Six of these hollow square pieces lie on the faces of a corner-turning puzzle, 120,000 a year, each wedged between four corners whose sides lie on planes through the puzzle's middle, 35.26° off the piece's axis. Two opposite corners are held by axles and must keep this piece in, their undersides being on a 21 mm radius sphere; the other two have feet, between 19 and 21 mm radius, that reach 2.8 mm past their planes and must be held by it, and each of these corners presses a 4 mm ball on it with about 1 N, its middle 1.15 mm behind the plane on a 29.2 mm radius, which must click at mid-side only and clear the seams 30° away, standing out 1.0 mm at most. A lid with a 29.8 mm square lip, 2.5 mm deep, closes the top at 26.9 mm; the worst pull puts about 10 N on each holding point, and all faces are greased.

Two lips do the holding. They reach 2.8 mm under the axle-held corners and are 2 mm thick, so 10 N gives 10 × 2.8 / (10 × 2² / 6) ≈ 4 MPa over 10 mm of width. Their ends are rounded to 3 mm and ramp down at 17°, to lead in during a turn. On the other two sides the piece is recessed 3.2 mm, which leaves the feet 0.4 mm.

It is moulded in ABS, open at the top for a 30 mm square socket. Two slides form the tops of the lips.

For the click, each foot side has a dimple sloping 18° and 2.9 mm in radius. From 8° to each side a track ramps down at 7°, so the ball hangs free by about 24° and cannot drop into the seam. Both are shallower than the side's 35° lean and draw without slides. The walls are 1.5 mm, but 2.4 mm on the two sides that the tracks cut into. At its floor the square socket narrows these two to 1.7 mm, which leaves about 1.0 mm behind the dimple, enough under a 1 N ball. From there all four thicken toward the rim, a sink risk that I accept.

The part in CadQuery (millimetres):

```python
"""Centre."""

import math
import cadquery as cq

ACROSS = 57
CORNER_LEAN = math.degrees(math.asin(1 / 3))  # between a corner's axis and its three cuts
CENTRE_LEAN = math.degrees(math.asin(1 / math.sqrt(3)))  # between a centre's axis and its four cuts
FREE = 0.4
PLAY = 0.2
WALL = 1.5
INNER_R = 0.75
CHAMBER_R, CHAMBER_EDGE_R = 21, 0.7
HOOK, HOOK_THICK, HOOK_ROUND = 2.8, 2, 3  # reach past the cut, thickness, radius of the ends
HOOK_INNER_R = CHAMBER_R - HOOK_THICK
LEAD_SLOPE = 17
LIP_LEAD = 13
LOW = 11
CREASE = 30
CENTRE_TOP = ACROSS / 2
CAP_THICK = 1.6
CENTRE_EDGE_R = 2
CENTRE_RIM = CENTRE_TOP - CAP_THICK
CENTRE_LIP = 30
CENTRE_LIP_R = 2
CENTRE_LIP_HIGH = 2.5
BALL_D, BALL_DEEP = 4, 1.15  # its middle lies so far behind the cut
POCKET_D = 4.2
DIMPLE_SLOPE, DIMPLE_DEEP = 18, 0.9
RAMP_FROM, RAMP_SLOPE = 8, 7  # the track sinks from this angle to each side of a dimple
TRACK_WIDE, TRACK_DEEP, TRACK_SIDES, TRACK_WALL = 1.6, 1.2, (18, 35), 2.4  # its floor, its sides' slopes, a centre's wall behind it


def tan(angle):
    return math.tan(math.radians(angle))


def cos(angle):
    return math.cos(math.radians(angle))


def side(height, lean, inset=0):
    """How far from its piece's axis a side stands, if it is set in from the cut."""
    return height * tan(lean) - inset / cos(lean)


def turned(axis, angle):
    """A turn about an axis through the middle of the puzzle."""
    return cq.Location((0, 0, 0), axis, angle)


def on_cut(lean, turn=0):
    """A frame at the middle of the puzzle, in the plane of a side: z out of the piece, -x up the side."""
    return turned((0, 0, 1), turn) * turned((0, 1, 0), 90 + lean)


JOINT = CREASE  # of foot and floating corner: the foot has the sliding faces, and the corner covers its pockets
BALL_UP = JOINT - POCKET_D / 2
BALL_AT = side(BALL_UP, CORNER_LEAN, BALL_DEEP)
TRACK_R = math.sqrt(BALL_AT**2 + BALL_UP**2 - BALL_DEEP**2)


def sphere(radius):
    """A sphere about the middle, with its poles along y, clear of the piece."""
    return cq.Workplane("XZ").sphere(radius)


def between_cuts(plane, inset):
    """A long bar between two opposite cuts."""
    low, top = side(LOW, CENTRE_LEAN, inset), side(CENTRE_TOP, CENTRE_LEAN, inset)
    return (
        cq.Workplane(plane)
        .polyline([(-low, LOW), (low, LOW), (top, CENTRE_TOP), (-top, CENTRE_TOP)])
        .close()
        .extrude(ACROSS, both=True)
    )


def centre_wedge(inset_x, inset_y, radius):
    """The four-sided wedge between a centre's cuts; its fixed corners lie along x."""
    return (
        between_cuts("XZ", inset_x)
        .intersect(between_cuts("YZ", inset_y))
        .edges("not #Z")
        .fillet(radius)
    )


def lead_in(start):
    """The cone that ramps the chamber's sphere down, from this angle off z onward"""
    slope, chord = start + LEAD_SLOPE, CHAMBER_R * cos(LEAD_SLOPE)
    return cq.Solid.makeCone(chord / cos(90 - slope), 0, chord / cos(slope))


def groove():
    """The ring that leaves the balls' track in a cut, with its floor on z = 0"""
    inner, outer, high = TRACK_R - TRACK_WIDE / 2, TRACK_R + TRACK_WIDE / 2, 2 * TRACK_DEEP
    return (
        cq.Workplane("XZ")
        .polyline([
            (inner, 0),
            (outer, 0),
            (outer + high / tan(TRACK_SIDES[1]), high),
            (inner - high / tan(TRACK_SIDES[0]), high),
        ])
        .close()
        .revolve(360, (0, 0, 0), (0, 1, 0))
    )


def lip_dome():
    """The top of a centre's two lips, ramped at their ends."""
    return (
        cq.Workplane(obj=lead_in(90 - LIP_LEAD - 2 * LEAD_SLOPE))
        .mirror("XY", union=True)
        .rotate((0, 0, 0), (1, 0, 0), 90)
        .intersect(sphere(CHAMBER_R))
    )


neck = HOOK + FREE
dimpled = [on_cut(CENTRE_LEAN, turn) for turn in (90, 270)]

# they run under the fixed corners
lips = centre_wedge(-HOOK, neck, HOOK_ROUND).intersect(lip_dome())

room = (
    centre_wedge(WALL, TRACK_WALL, INNER_R)
    .cut(sphere(CHAMBER_R + WALL))
    .union(centre_wedge(WALL, WALL + neck, INNER_R))
    .cut(sphere(HOOK_INNER_R + WALL))
    .union(
        cq.Workplane("XY", origin=(0, 0, CENTRE_RIM - CENTRE_LIP_HIGH - PLAY))
        .box(CENTRE_LIP, CENTRE_LIP, CENTRE_TOP, centered=(True, True, False))
    )
    .intersect(
        cq.Workplane("XY")
        .rect(CENTRE_LIP, CENTRE_LIP)
        .extrude(CENTRE_TOP)
        .edges("|Z")
        .fillet(CENTRE_LIP_R)
    )
)

centre = (
    centre_wedge(0, 0, CENTRE_EDGE_R)
    .cut(sphere(CHAMBER_R))
    .faces("%SPHERE")
    .edges()
    .fillet(CHAMBER_EDGE_R)
    .union(centre_wedge(0, neck, INNER_R))  # recessed for the feet
    .union(lips)
    .cut(sphere(HOOK_INNER_R))
    .cut(
        cq.Workplane("XY", origin=(0, 0, CENTRE_RIM))
        .box(ACROSS, ACROSS, ACROSS, centered=(True, True, False))
    )
    .cut(room)
)

# dimples, on whose slope the balls rest
dimple_r = (BALL_D / 2 / cos(DIMPLE_SLOPE) - BALL_DEEP) / tan(DIMPLE_SLOPE)
dimple = cq.Solid.makeCone(
    dimple_r,
    dimple_r - DIMPLE_DEEP / tan(DIMPLE_SLOPE),
    DIMPLE_DEEP,
    cq.Vector(-TRACK_R, 0, 0),
    cq.Vector(0, 0, -1),
)
for cut in dimpled:
    centre = centre.cut(cq.Workplane(obj=dimple.moved(cut)))

ring = groove().val()
for cut in dimpled:
    for way in (-1, 1):
        ramp = cut * turned((0, 0, 1), way * RAMP_FROM) * turned((1, 0, 0), way * RAMP_SLOPE)
        centre = centre.cut(cq.Workplane(obj=ring.moved(ramp)))

result = centre
```
